Front shell of a drone's hand-held remote, 300,000 a year. It carries the screen, keys and circuit board, and gets dropped.

Datum: middle of the case, z = 0 at its back, mm.

- Back shell: meets at z = 22, 139 wide, y = -39.7 to 38, and to 40 at its two corner guards. Its 2.2 screws come at (±47, -32) and (±36.5, 22), z = 21.
- Board: face at z = 20, 2.2 screws at (±32, -24), (±59.5, -5.5), (±37, -2).
- Sticks: pivots at (±50.5, 9), z = 28.2, under domes of 13.5 radius, tilting 25° each way.
- Window 63 x 43 x 1 and picture 50 x 38, both centred at (0, 11.5). Panel 60.3 x 42.7 x 2.4, centred at (2.7, 11.5).
- Keys: six of 9 x 5.6 at (±53.5, -12.5), (±42.2, -12.5), (±42.2, -21.5); five of 7.4 x 6.6, pitch 11.25, at y = -21.5; two of 7.6 diameter at (±55, -24.5).
- Four charge lamps from (18, -28.5), pitch 3.
- Micro USB at the top middle, card slot at x = -17.6, two shoulder keys.

Board, panel and keys hang from this shell, so its posts, ribs and openings set their positions. I mould it in ABS with 1.5 mm walls, stiff enough for thumbs, and with 2° of draft on its sides.

The face lies at z = 33. Ten bosses of 4.6 mm with 1.75 mm pilots take the screws from behind, and the face stays clean. Their core pins have only 0.25° of draft, which keeps the pilots between 1.7 and 1.8 mm. With 0.7° they would open to as much as 1.97 mm at the mouth, where a 2.2 screw has only half its bite.

Round each stick a collar rises 2.5 mm. Its inside follows the dome at 0.4 mm, so the dome can tilt 25° along either axis without opening a gap for dirt. At the full diagonal its rim just shows.

A bezel 1.5 mm high holds the window flush in a recess, with 0.15 mm a side. Behind it, short corner ribs centre the panel 2.7 mm off the middle, which brings its picture to the centre.

Key openings have 0.2 mm of play a side. The openings for socket, card and shoulder keys lie across the seam, so the core forms them without slides. Raised guards at the two top corners take a drop on the top edge. Solid, they would be about 3.5 mm thick against walls of 1.5 mm, and would sink and slow the moulding. So they are cored from inside, which leaves 1.5 mm.

The part in build123d (millimetres):

```python
"""Remote front."""

import math
from functools import cache
from build123d import *

PILOT = 1.1
USB = (7.5, 5, 2.6)
R_WALL = 1.5
R_FACE = 33
R_SEAM = 22
R_PLAN = [(69.5, -39.7, 14), (68.3, 24, 8), (26, 37, 8)]
R_EDGE = 3.5
R_DRAFT = 2
TOWER, TOWER_EDGE = [(39.5, 10, 5), (39.5, 38, 6)], 3
GUARD = [(36.5, 26, 1), (41, 26, 1), (41, 40, 6.5), (27.5, 40, 1), (27.5, 35.8, 1), (36.5, 35.8, 2.3)]
GUARD_Z = (13, 35)
SCREEN_Y, BEZEL, WINDOW, PICTURE, BEZEL_H = 11.5, (69, 48.5), (63, 43, 1), (50, 38), 1.5
WINDOW_R = 3
PANEL, PANEL_X = (60.3, 42.7, 2.4), 2.7  # 2.4 inch panel, with its driver's ledge and its ribbon at +x
GROOVE = (33.6, -16, 0.7, 0.4)  # half width, top, width, depth
STICK_X = 50.5
STICK_Y = 9
STICK_Z = 28.2
DOME_R = 13.5
COLLAR_R = 15.2
COLLAR_H = 2.5
OVAL_KEY, OVAL_KEYS = (9, 5.6, 2.4), [(53.5, -12.5), (42.2, -12.5), (42.2, -21.5)]
ROUND_KEY, ROUND_AT = (7.6, 7.6, 3.8), (55, -24.5)
SQUARE_KEY, KEY_PITCH, KEY_ROW = (7.4, 6.6, 2.2), 11.25, -21.5
KEY_PLAY = 0.2
RING_H = 1
SHOULDER_KEY, SHOULDER_X = (18, 6, 1.5), 50
LAMPS = [(18 + 3 * k, -28.5) for k in range(4)]
R_BOARD_TOP, R_BOARD_THICK = 20, 1.6
R_BOARD = [(37, -31.5, 1), (41, -28, 1), (63, -28, 4), (63, 22, 1), (33, 31.2, 1), (29.4, 36.75, 1)]
R_BOARD_SCREWS, R_CASE_SCREWS = [(32, -24), (59.5, -5.5), (37, -2)], [(47, -32), (36.5, 22)]
R_PILOT = 1.75
R_BOSS_D = 4.6
CARD_X = -17.6
CARD_SLOT = 11.6
CARD_SCOOP = (9, 6.4)


def tan(degrees):
    return math.tan(math.radians(degrees))


def polar(r, degrees):
    return r * math.cos(math.radians(degrees)), r * math.sin(math.radians(degrees))


def both(half):
    """An outline from its half on +x."""
    return [*half, *((-p[0], *p[1:]) for p in reversed(half) if p[0])]


def pairs(places):
    return [(side * p[0], *p[1:]) for p in places for side in (1, -1)]


def oblong(x0, x1, y0, y1, r=0):
    return [(x1, y0, r), (x1, y1, r), (x0, y1, r), (x0, y0, r)]


def centred(w, h, r=0, x=0, y=0):
    return oblong(x - w / 2, x + w / 2, y - h / 2, y + h / 2, r)


def inset(points, by):
    """The anticlockwise outline moved inward; by is one distance, or one for the side that leaves each corner."""
    by = by if isinstance(by, list) else [by] * len(points)
    moved = []
    for k, p in enumerate(points):
        before, here, after = (Vector(q[0], q[1]) for q in (points[k - 1], p, points[(k + 1) % len(points)]))
        a, b = (here - before).normalized(), (after - here).normalized()
        turn = a.cross(b).Z
        corner = here + (b * by[k - 1] - a * by[k]) / turn
        r = max(p[2] - math.copysign(1, turn) * by[k], 0.15) if len(p) > 2 and p[2] else 0
        moved.append((corner.X, corner.Y, r))
    return moved


def outline(points, z=0):
    """A closed wire through corners (x, y) or (x, y, radius)."""
    corners = []
    for k, p in enumerate(points):
        before, here, after = (Vector(q[0], q[1], z) for q in (points[k - 1], p, points[(k + 1) % len(points)]))
        if len(p) < 3 or not p[2]:
            corners.append((here, None, here))
            continue
        a, b = (before - here).normalized(), (after - here).normalized()
        half = math.radians(a.get_angle(b)) / 2
        leg = p[2] / math.tan(half)
        corners.append((here + a * leg, here + (a + b).normalized() * (p[2] / math.sin(half) - p[2]), here + b * leg))
    edges = []
    for (start, middle, end), following in zip(corners, corners[1:] + corners[:1]):
        if middle is not None:
            edges.append(Edge.make_three_point_arc(start, middle, end))
        if (following[0] - end).length > 1e-6:
            edges.append(Edge.make_line(end, following[0]))
    return Wire(edges)


def prism(points, z0, z1, draft=0, at=None):
    """The outline drawn from z0 to z1, narrowing that way by its draft; it has its own size at z0, or at the height given."""
    if not draft:
        return Solid.extrude(Face(outline(points, z0)), (0, 0, z1 - z0))
    drafts = draft if isinstance(draft, list) else [draft] * len(points)
    way, at = math.copysign(1, z1 - z0), z0 if at is None else at
    return Solid.make_loft([outline(inset(points, [(z - at) * way * tan(d) for d in drafts]), z) for z in (z0, z1)], ruled=True)


def block(x0, x1, y0, y1, z0, z1, draft=0):
    """A box or rib; with draft it has these sizes at its free end z1."""
    return prism(oblong(*sorted((x0, x1)), *sorted((y0, y1))), z0, z1, draft, z1)


def post(x, y, z0, z1, d, draft=0.6):
    """A round boss or core pin that stands on z0 and is d across at its free end z1."""
    plane = Plane((x, y, z0), x_dir=(1, 0, 0), z_dir=(0, 0, z1 - z0))
    if not draft:
        return Solid.make_cylinder(d / 2, abs(z1 - z0), plane)
    return Solid.make_cone(d / 2 + abs(z1 - z0) * tan(draft), d / 2, abs(z1 - z0), plane)


def across(profile, y0, y1):
    """A profile of (x, z) drawn from y0 to y1."""
    return prism(profile, -y0, -y1).moved(Plane.XZ.location)


def twins(*solids):
    """Each solid and its mirror image on the other flank."""
    return [s for solid in solids for s in (solid, solid.mirror(Plane.YZ))]


def one(shapes):
    """The solid that a boolean leaves."""
    solids = [s for shape in (shapes if isinstance(shapes, list) else [shapes]) for s in shape.solids()]
    return solids[0] if len(solids) == 1 else Compound(solids)


def pilot_hole(x, y, mouth, end, d=PILOT):
    """The hole for a self-tapping screw, with its lead-in; its draft is small, so that the screw bites at the mouth too."""
    lead = math.copysign(0.3, end - mouth)
    return [post(x, y, mouth, end, d - 0.05, 0.25), post(x, y, mouth, mouth + lead, d, 35)]


R_INSIDE = R_FACE - R_WALL
R_SLOPE = math.degrees(math.atan2(R_PLAN[2][1] - R_PLAN[1][1], R_PLAN[1][0] - R_PLAN[2][0]))
SHOULDER_Y = R_PLAN[1][1] + (R_PLAN[1][0] - SHOULDER_X) * tan(R_SLOPE)
SHOULDERS = [Plane((side * SHOULDER_X, SHOULDER_Y, R_SEAM), x_dir=(*polar(-1, -side * R_SLOPE), 0), z_dir=(*polar(1, 90 - side * R_SLOPE), 0)).location for side in (1, -1)]
SQUARE_KEYS = [(KEY_PITCH * k, KEY_ROW) for k in range(-2, 3)]
FACE_KEYS = [("Oval key", OVAL_KEY, pairs(OVAL_KEYS)), ("Square key", SQUARE_KEY, SQUARE_KEYS), ("Round key", ROUND_KEY, pairs([ROUND_AT]))]
STICKS = pairs([(STICK_X, STICK_Y)])
R_BOARD_UNDER = R_BOARD_TOP - R_BOARD_THICK


def pillow(half, wall, end, edge):
    """One half of the case from the seam to its rounded end, or the room in it."""
    way = math.copysign(1, end - R_SEAM)
    body = prism(inset(both(half), wall), R_SEAM - way * wall, end - way * wall, R_DRAFT, R_SEAM)
    return one(body.fillet(edge - wall, body.faces().sort_by(Axis.Z)[-1 if way > 0 else 0].edges()))


@cache
def front_body(wall=0.0):
    return one(pillow(R_PLAN, wall, R_FACE, R_EDGE).fuse(pillow(TOWER, wall, R_FACE, TOWER_EDGE)).clean())


def guards(end):
    body = prism(GUARD, R_SEAM, end, 1)
    return twins(one(body.fillet(0.7, body.faces().sort_by(Axis.Z)[-1 if end > R_SEAM else 0].edges())))


def guard_rooms():
    """The hollow of each corner guard; it widens the case's room, and rises under the groove on the guard."""
    (x0, y0), (x1, y1, r), inner, small = (GUARD[3][0], GUARD[0][1]), GUARD[2], GUARD[5], R_WALL + 0.5
    plan = [(x0, y0), (x1, y0, small), (x1, y1, r), (x0, y1, small)]
    ceiling = [(0, 0), (inner[0], 0), inner, (0, inner[1])]
    room = prism(inset(plan, R_WALL), R_SEAM - 1, GUARD_Z[1] - GROOVE[3] - R_WALL, 1, R_SEAM)
    return twins(one(room - prism(inset(ceiling, -R_WALL), R_INSIDE - 0.1, R_FACE + 1, -1, R_SEAM)))


def side_openings():
    """The shoulder keys, the charging socket and the memory card pass the seam."""
    w, h, _ = SHOULDER_KEY
    keys = [prism(centred(w + 2 * KEY_PLAY, h + 2 * KEY_PLAY, 1.2), -R_WALL - 0.6, 1).moved(at) for at in SHOULDERS]
    wall = TOWER[1][1] - 3, TOWER[1][1] + 1
    half, edge, _ = R_BOARD[-1]
    return [*keys, block(-USB[0] / 2 - 0.4, USB[0] / 2 + 0.4, *wall, R_BOARD_TOP - 0.3, R_BOARD_TOP + USB[2] + 0.3),
            block(CARD_X - CARD_SLOT / 2, CARD_X + CARD_SLOT / 2, *wall, R_BOARD_TOP, R_SEAM),
            # A fingertip follows the card into the scoop. The card's slot and the rebate for the board's edge lie below the seam, in the back shell.
            across(centred(*CARD_SCOOP, 2, CARD_X, R_BOARD_TOP + 1.2), edge - 0.8, wall[1]),
            block(-half - 0.8, half + 0.8, wall[0], edge + 0.15, R_SEAM, R_BOARD_UNDER, 0.6)]


def stick_collar(x, y):
    """The raised ring round a stick, and the room for its dome."""
    mouth = math.sqrt((DOME_R + 0.4) ** 2 - (R_FACE + COLLAR_H - STICK_Z) ** 2)
    ring = [(0, R_FACE - 1), (COLLAR_R, R_FACE - 1), (COLLAR_R, R_FACE), (mouth + 1.3, R_FACE + COLLAR_H, 0.8), (0, R_FACE + COLLAR_H)]
    ball = [(math.sqrt((DOME_R + 0.4) ** 2 - (z - STICK_Z) ** 2), z) for z in (R_INSIDE - 2, R_INSIDE, R_FACE, R_FACE + COLLAR_H / 2, R_FACE + COLLAR_H)]
    room = [(0, R_INSIDE - 2), *ball, (mouth, R_FACE + 5), (0, R_FACE + 5)]
    return [Solid.revolve(Face(outline(p)).moved(Plane.XZ.location), 360, Axis.Z).moved(Pos(x, y)) for p in (ring, room)]


half, top, width, depth = GROOVE
with BuildPart() as shell:
    add(front_body())
    add(guards(GUARD_Z[1]))
    add(front_body(R_WALL), mode=Mode.SUBTRACT)
    add(guard_rooms(), mode=Mode.SUBTRACT)
    add(prism(centred(*BEZEL, 4.5, 0, SCREEN_Y), R_FACE - 0.2, R_FACE + BEZEL_H, 42, R_FACE))
    add([stick_collar(x, y)[0] for x, y in STICKS])
    add([post(x, y, R_FACE - 0.2, R_FACE + RING_H, ROUND_KEY[0] + 2.8, 52) for x, y in pairs([ROUND_AT])])
    # Posts for the board and the back, and the panel's frame
    add([post(x, y, R_INSIDE + 0.3, R_BOARD_TOP, R_BOSS_D, 1.2) for x, y in pairs(R_BOARD_SCREWS)])
    add([one(post(x, y, R_FACE, R_SEAM - 1, R_BOSS_D, 1.2) & front_body(R_WALL / 2 + 0.5)) for x, y in pairs(R_CASE_SCREWS)])
    with BuildSketch(Plane.XY.offset(R_INSIDE + 0.2)):
        with Locations((PANEL_X, SCREEN_Y)):
            Rectangle(PANEL[0] + 2.4, PANEL[1] + 2.4)
            Rectangle(PANEL[0] + 0.4, PANEL[1] + 0.4, mode=Mode.SUBTRACT)
            Rectangle(PANEL[0] + 4, 24, mode=Mode.SUBTRACT)
            Rectangle(40, PANEL[1] + 4, mode=Mode.SUBTRACT)
    extrude(amount=-PANEL[2])
    add([hole for x, y in pairs(R_BOARD_SCREWS) for hole in pilot_hole(x, y, R_BOARD_TOP, R_INSIDE - 0.3, R_PILOT)], mode=Mode.SUBTRACT)
    add([hole for x, y in pairs(R_CASE_SCREWS) for hole in pilot_hole(x, y, R_SEAM - 1, R_INSIDE - 0.8, R_PILOT)], mode=Mode.SUBTRACT)
    add([stick_collar(x, y)[1] for x, y in STICKS], mode=Mode.SUBTRACT)
    add(prism(centred(WINDOW[0] + 0.3, WINDOW[1] + 0.3, WINDOW_R + 0.15, 0, SCREEN_Y), R_FACE + BEZEL_H - WINDOW[2], R_FACE + 3), mode=Mode.SUBTRACT)
    with BuildSketch(Plane.XY.offset(R_INSIDE - 0.1)):
        with Locations((0, SCREEN_Y)):
            Rectangle(*PICTURE)
        for _, (w, h, r), places in FACE_KEYS:
            with Locations(places):
                add(Face(outline(centred(w + 2 * KEY_PLAY, h + 2 * KEY_PLAY, r + KEY_PLAY))))
        with Locations(LAMPS):
            Circle(0.55)
    extrude(amount=R_WALL + 2, mode=Mode.SUBTRACT)
    # A groove parts the key panel from the grips, and another runs along each corner guard.
    with BuildSketch(Plane.XY.offset(R_FACE - depth)):
        add(Face(outline([(half, -45), (half, top, 4), (-half, top, 4), (-half, -45)])))
        add(Face(outline([(half - width, -46), (half - width, top - width, 4 - width), (width - half, top - width, 4 - width), (width - half, -46)])), mode=Mode.SUBTRACT)
    extrude(amount=1, mode=Mode.SUBTRACT)
    add(twins(prism(inset(GUARD, 1.7), GUARD_Z[1] - depth, GUARD_Z[1] + 1)), mode=Mode.SUBTRACT)
    add(side_openings(), mode=Mode.SUBTRACT)

result = shell.part
```
